At each of its two M5 mounting screws, a power module needs a part that carries the screw's load past the plastic case into a 3 mm copper baseplate, and that also stops the case from lifting off; 100,000 modules a year take 200,000 of them. Measured from the baseplate's top face on the screw's axis, a 6.5 mm hole runs down through the plate to the heat sink, and the case's floor stands 1.2 mm high round an 8.8 mm hole, in a recess whose nearest wall is 5.9 mm from the axis. The part goes in from above once the case lies in its wet silicone, and the screw, with a 10 mm washer, is then tightened to 3.5 N m without loading the plastic or pushing the part itself against the sink.

An M5 screw at 3.5 N m pulls about 3.5 / (0.2 x 0.005) = 3,500 N, under which a plastic floor would creep. A metal collar takes it instead. At 8.4 mm across, it clears the case's hole by 0.2 all round and bears on a 22.2 mm² ring of copper, at 3,500 / 22.2 = 158 MPa.

The collar is 1.3 tall, 0.1 more than the floor. The 10.5 flange therefore overlaps the plastic by 0.85 and retains it without clamping it, and it seats the whole washer.

The knurled shank is 0.08 larger than its hole, with a 0.2 chamfer to start it. It is 2.4 long and ends 0.6 short of the sink. The 5.5 bore clears the screw.

The diameters grow steadily from shank to flange, which suits cold heading in brass. At 200,000 a year that pays: turning from 10.5 bar would cut away about 70% of the metal. The bush is nickel plated.

The part in CadQuery (millimetres):

```python
"""Bush. The flange stops the case's floor from lifting out of its adhesive; the collar takes the screw's load on to the baseplate."""

import cadquery as cq

FLOOR_Z = 4.2
MOUNT_D = 5.5
FLANGE_D, FLANGE_T = 10.5, 0.6
BASE_T = 3
FLANGE_PLAY = 0.1  # over the case's floor, so that the screw's load stays off the plastic
COLLAR_D, COLLAR_H = 8.4, FLOOR_Z + FLANGE_PLAY - BASE_T
SEAT_D, GRIP, SHANK_L, LEAD_IN = 6.5, 0.08, 2.4, 0.2  # knurled shank, drawn plain, in a reamed seat

bush = (
    cq.Workplane("XY")
    .circle((SEAT_D + GRIP) / 2)
    .extrude(-SHANK_L)
    .faces("<Z")
    .edges()
    .chamfer(LEAD_IN)
    .faces(">Z")
    .workplane()
    .circle(COLLAR_D / 2)
    .extrude(COLLAR_H)
    .faces(">Z")
    .workplane()
    .circle(FLANGE_D / 2)
    .extrude(FLANGE_T)
    .faces(">Z")
    .workplane()
    .hole(MOUNT_D)
)

result = bush
```
